The first sun gear of a reducer has to be driven by a motor shaft at up to 15,000 rpm and 1.26 N m, without a bearing of its own. The datum is the motor shaft's front end. That shaft is 8 mm across, with a 2 mm key from 2.8 to 10.8 mm behind the datum and, opposite, a flat for a set screw, reached through a hole 2.5 mm behind. Three planets (33 teeth, module 0.4, 10.2 mm from the axis) lie 14 to 23 mm ahead and need an 18-tooth sun. Between them a lip seal for a 10 mm shaft sits 2.5 to 6.5 mm ahead, and everything in front must pass through it. Behind the seal there is a room 18.5 mm across, which ends at the motor 12 mm behind the datum. 400 a year; teeth can't be ground.

Sun, seal seat and hub are one piece, because each joint would add run-out at 15,000 rpm and there is no bearing to correct it. Teeth and seal seat have to be hard: 16MnCr5, turned, hobbed, case-hardened, then ground on the seat and in the bore.

The diameters grow toward the motor. The sun is 8 mm over the tips and passes through the seal, whose 10 mm seat begins with a chamfer. Between them a 6 mm neck lets the hob run out. Its shear stress is 16 × 1,260 / (π × 6³) = 30 MPa.

The hub is 17 mm across and 13 mm long, with an 8 mm bore 11 mm deep. A keyway carries the torque and ends in a 2.5 mm cross hole. Opposite is an M4 thread, whose set screw only keeps the hub in place.

The model, in FreeCAD:

```python
"""Input shaft. Z runs toward the motor from the front of the hub; the datum, the motor shaft's front end, is at z = 2."""

import math
import FreeCAD as App
import Part
from FreeCAD import Vector


def polar(radius, angle):
    return radius * math.cos(math.radians(angle)), radius * math.sin(math.radians(angle))


DRILL_POINT = 140
REAM_STOCK, REAM_RUN_OUT = 0.2, 0.7
END_PLAY = 0.1
TRANSDUCER_L, CASE_L, PLATE_T, REDUCER_L, ADAPTER_L = 54, 54, 8, 59, 20
CASE_AT = TRANSDUCER_L
PLATE_AT = CASE_AT + CASE_L
REDUCER_AT = PLATE_AT + PLATE_T
ADAPTER_AT = REDUCER_AT + REDUCER_L
MOTOR_AT = ADAPTER_AT + ADAPTER_L
B6003 = (17, 35, 10)
B698 = (8, 19, 6)
HK0509 = (5, 9, 9)  # one in a first planet, two side by side in a second: C0 is 1.95 kN, against 0.5 kN
INPUT_SEAL = (10, 16, 4)
PLANET_SHIM = (5, 10, 0.5)
UNDERCUT, UNDERCUT_L, UNDERCUT_R = 0.4, 1.8, 0.6  # at the root of the seal seat, for the quench and the grinding wheel
PLATE_SEAT = 3  # the 6003 lies across the joint and centres the reducer
MODULE = 0.4
SUN = 18
BACKLASH = 0.04
SUN_D = MODULE * (SUN + 2)
FIRST_FACE = HK0509[2]
SECOND_FACE = 2 * HK0509[2]
WASHER = (10, 32.4, 1)
CARRIER_AT = REDUCER_AT - PLATE_SEAT + B6003[2]  # the output carrier's origin, its bearing shoulder
WINDOW_FROM = 5
WINDOW_L = SECOND_FACE + 2 * END_PLAY
CARRIER_END = WINDOW_FROM + WINDOW_L + 3.5
MID_WASHER_AT = CARRIER_AT + CARRIER_END + END_PLAY
DISC_AT, DISC_T = MID_WASHER_AT + WASHER[2] + END_PLAY, 6  # the front of the first carrier: its origin, and that of the second sun
FIRST_STAGE_AT = DISC_AT + DISC_T + PLANET_SHIM[2] + END_PLAY
HUB_ROOM = (18.5, 17)  # dry: the lip seal keeps the grease out of it and of the motor
PLUG_Z = 8
INPUT_AT = MOTOR_AT - HUB_ROOM[1] + 0.5  # the input shaft's origin, the front of its hub
HUB_D, HUB_END, SEAL_LEAD_IN = 17, 13, (0.6, 1)
SEAL_UNDERCUT = (INPUT_SEAL[0] - UNDERCUT, -UNDERCUT_L, 0, UNDERCUT_R)
SUN_NECK, SUN_FILLET, RUN_OUT = 6, 1, 6  # the neck is the hob's run-out
INPUT_START, INPUT_TEETH_END = (FIRST_STAGE_AT + 0.3 + z - INPUT_AT for z in (0, FIRST_FACE))
INPUT_NECK_END = INPUT_TEETH_END + RUN_OUT
HUB_BORE = (B698[0], 11)  # diameter, depth
HUB_TAP = (4, HUB_D / 2 - 3)  # size, depth
HUB_TAP_Z = ADAPTER_AT + PLUG_Z - INPUT_AT
KEY = 2
KEYWAY_W, KEYWAY_TOP, KEYWAY_RELIEF = KEY + 0.01, B698[0] / 2 + 1, 2.5  # it runs out in a hole opposite the set screw


def turned(outline):
    """A solid of revolution about Z from a half outline (radius, z) that starts and ends on the axis."""
    points = [Vector(r, 0, z) for r, z in outline]
    face = Part.Face(Part.makePolygon(points + points[:1]))
    return face.revolve(Vector(0, 0, 0), Vector(0, 0, 1), 360)


def flank(module, teeth, backlash, radii, pressure=20):
    """(radius, half the tooth's angle) on an involute."""
    base = module * teeth / 2 * math.cos(math.radians(pressure))

    def involute(r):
        angle = math.acos(min(base / r, 1))
        return math.tan(angle) - angle

    half = (math.pi * module / 2 - backlash) / (module * teeth) + involute(module * teeth / 2)
    return [(r, math.degrees(half - involute(r))) for r in radii]


def tooth_gaps(module, teeth, backlash, z, length, pressure=20):
    """The gaps of a spur gear that has a tooth on +X."""
    pitch = module * teeth / 2
    root, beyond = pitch - 1.25 * module, pitch + 1.1 * module
    low = max(pitch * math.cos(math.radians(pressure)), root + 0.3 * module)
    radii = (root, low, pitch + 0.1 * module, beyond)
    a, b, c, d = (Vector(*polar(r, half - 180 / teeth), z) for r, half in flank(module, teeth, backlash, radii, pressure))
    a2, b2, c2, d2 = (Vector(p.x, -p.y, z) for p in (a, b, c, d))
    tip = Vector(beyond + module, 0, z)
    wire = Part.Wire([
        Part.makeLine(a, b),
        Part.Arc(b, c, d).toShape(),
        Part.makeLine(d, tip),
        Part.makeLine(tip, d2),
        Part.Arc(d2, c2, b2).toShape(),
        Part.makeLine(b2, a2),
        Part.makeLine(a2, a),
    ])
    gap = Part.Face(wire).extrude(Vector(0, 0, length))
    return [gap.rotated(Vector(0, 0, 0), Vector(0, 0, 1), (i + 0.5) * 360 / teeth) for i in range(teeth)]


def point_length(d):
    return d / 2 / math.tan(math.radians(DRILL_POINT / 2))


def neck(d, start, end, radius):
    """The waste of turning a shaft down to d between start and end, with that radius at both roots."""
    r, outside = d / 2, d / 2 + 2 * radius
    bend = radius * (1 - math.sqrt(0.5))
    p1, p2 = Vector(r + radius, 0, start), Vector(r, 0, start + radius)
    p3, p4 = Vector(r, 0, end - radius), Vector(r + radius, 0, end)
    p5, p6 = Vector(outside, 0, end), Vector(outside, 0, start)
    wire = Part.Wire([
        Part.Arc(p1, Vector(r + bend, 0, start + bend), p2).toShape(),
        Part.makeLine(p2, p3),
        Part.Arc(p3, Vector(r + bend, 0, end - bend), p4).toShape(),
        Part.makeLine(p4, p5),
        Part.makeLine(p5, p6),
        Part.makeLine(p6, p1),
    ])
    return Part.Face(wire).revolve(Vector(0, 0, 0), Vector(0, 0, 1), 360)


INPUT_OUTLINE = [(0, INPUT_START), (SUN_D / 2 - 0.3, INPUT_START), (SUN_D / 2, INPUT_START + 0.3), (SUN_D / 2, INPUT_NECK_END),
                 (INPUT_SEAL[0] / 2 - SEAL_LEAD_IN[0], INPUT_NECK_END), (INPUT_SEAL[0] / 2, INPUT_NECK_END + SEAL_LEAD_IN[1]), (INPUT_SEAL[0] / 2, 0),
                 (HUB_D / 2 - 0.3, 0), (HUB_D / 2, 0.3), (HUB_D / 2, HUB_END - 0.3), (HUB_D / 2 - 0.3, HUB_END), (0, HUB_END)]

shaft = turned(INPUT_OUTLINE)
shaft = shaft.cut(neck(SUN_NECK, INPUT_TEETH_END, INPUT_NECK_END, SUN_FILLET)).removeSplitter()
shaft = shaft.cut(neck(*SEAL_UNDERCUT)).removeSplitter()
shaft = shaft.cut(tooth_gaps(MODULE, SUN, BACKLASH, INPUT_START, INPUT_TEETH_END + SUN_FILLET - INPUT_START))

# reamed bore, with the drill's run-out and point below it
bore_r, bore_end = HUB_BORE[0] / 2, HUB_END - HUB_BORE[1]
drill_d = HUB_BORE[0] - REAM_STOCK
drill_end = bore_end - REAM_RUN_OUT
shaft = shaft.cut(turned([(0, HUB_END), (bore_r + 0.3, HUB_END), (bore_r, HUB_END - 0.3), (bore_r, bore_end),
                          (drill_d / 2, bore_end), (drill_d / 2, drill_end), (0, drill_end - point_length(drill_d))]))

# set screw
shaft = shaft.cut(Part.makeCylinder(HUB_TAP[0] / 2, HUB_TAP[1], Vector(0, -HUB_D / 2, HUB_TAP_Z), Vector(0, 1, 0)))

# keyway and its relief
relief = Part.makeCylinder(KEYWAY_RELIEF / 2, HUB_TAP[1], Vector(0, HUB_D / 2, HUB_TAP_Z), Vector(0, -1, 0))
relief_point = Part.makeCone(KEYWAY_RELIEF / 2, 0, point_length(KEYWAY_RELIEF),
                             Vector(0, HUB_D / 2 - HUB_TAP[1], HUB_TAP_Z), Vector(0, -1, 0))
shaft = shaft.cut(relief.fuse(relief_point))
shaft = shaft.cut(Part.makeBox(KEYWAY_W, KEYWAY_TOP, HUB_END - HUB_TAP_Z, Vector(-KEYWAY_W / 2, 0, HUB_TAP_Z)))

result = shaft.removeSplitter()
Part.show(result)
```
